- A belt is tensioned by a roller whose bolt slides along a slot in a 4 mm steel plate. This part is the fixed abutment for the M6 screw that pushes the roller's shoe.
- Datum: the slot's far end position of the roller bolt. The shoe is 25 mm square and 10 mm thick, so it reaches 12.5 mm past the datum.
- The plate's edge is 32 mm past the datum.
- The screw runs parallel to the plate, 6 mm above its face, in line with the slot.
- Thrust: at most 900 N, steady, away from the roller.
- The screw is turned now and then over the machine's life and must hold its setting. It has a nylon patch, which grips the thread.
- Indoors, behind a cover. Yearly need: 2,000.

All this part does is hold a thread 6 mm above a plate, so it is a sawn piece of mild-steel flat bar, 25 x 12 mm and 10 mm long, welded down. The 12 mm height puts the screw's line at its middle. The 25 mm width matches the shoe and gives a long weld across the thrust: 900 N x 6 mm is only 5.4 Nm of tipping.

One hole goes through the 10 mm length and is tapped M6. That gives ten threads at 1 mm pitch, ample for 900 N. The thread is masked during coating.

Placed 14 mm past the datum, the lug clears the shoe by 1.5 mm when the roller is fully slack, and still leaves 8 mm of plate behind it for the weld. The weld also runs along both 10 mm ends, because the thrust lifts the lug's front edge and would prise open a back weld alone. The front stays bare: a bead there would meet the shoe. A folded tab would save the weld, but 4 mm of plate would guide the screw on only four threads.

CAD program (CadQuery, mm):

```python
"""Idler lug.

The origin is on the screw's line, at the face toward the shoe: 14 mm past the
brief's datum and 6 mm above the plate. X points away from the roller, Z away
from the plate.
"""

import cadquery as cq

IDLER_LUG = (25, 12, 10)

result = (
    cq.Workplane("YZ")
    .rect(*IDLER_LUG[:2])
    .extrude(IDLER_LUG[2])
    .faces(">X")
    .workplane(origin=(0, 0, 0))
    .hole(6)
)
```
